Two cables, 5 mm thick, run to the last motor of a robot's wrist through a hollow steel axle. The wrist tilts 130° each way, so they twist and rub in the axle at every move. This part protects them.

- Axle: bore 50 mm, 38 mm long, fixed. Measured from its outer end face.
- Two M3 threads in that face, 62 mm apart across the bore, 6 mm deep.
- Beyond the inner end of the axle the wrist turns; nothing may stick out there.
- A cable clamp turns with the wrist and stands 12 mm into the axle's inner end, screw head included. It sweeps a circle 33 mm across, centred on the bore, and is fitted through the bore after assembly.
- The cables' plugs are up to 14 mm across and pass through after assembly.
- Replaceable from outside when worn. Dry, some dust. 400 a year.

Rubbing decides the material: acetal slides well against cable jackets and turns cleanly from bar. For 400 a year a lathe is enough.

It is a sleeve with a flange. The sleeve is 49.8 mm outside, which slips into the 50 mm bore by hand, and 44 mm inside, so the wall is 2.9 mm and a 14 mm plug passes easily beside a cable. It reaches 36 mm in and ends 2 mm short of the axle's inner end, clear of the turning wrist. The cable clamp turns inside the sleeve with (44 - 33) / 2 = 5.5 mm to spare all round.

The flange, 72 mm across and 2 mm thick, covers the bore's outer edge and takes two M3 screws, so a worn liner comes out without touching the axle. The mouths are chamfered by 0.8 mm where the cables bend over them.

The model, in CadQuery:

```python
"""Cable liner."""

import cadquery as cq

CLEAR = {3: 3.4, 4: 4.5, 5: 5.5, 6: 6.6, 8: 9, 10: 11, 12: 13.5}
EDGE = 0.8

LINER_BOLTS = [(0, -31), (0, 31)]

flange = cq.Workplane("XY").circle(72 / 2).extrude(2).edges("%CIRCLE").chamfer(EDGE)
sleeve = cq.Workplane("XY").circle(49.8 / 2).extrude(-36).faces("<Z").edges().chamfer(EDGE)

# bore, chamfered at both ends
liner = (
    flange.union(sleeve)
    .faces(">Z")
    .workplane(origin=(0, 0, 2))
    .hole(44)
    .edges("%CIRCLE")
    .edges(cq.selectors.RadiusNthSelector(0))
    .chamfer(EDGE)
)

# screw holes
result = (
    liner.faces(">Z")
    .workplane(origin=(0, 0, 2))
    .pushPoints(LINER_BOLTS)
    .hole(CLEAR[3])
)
```
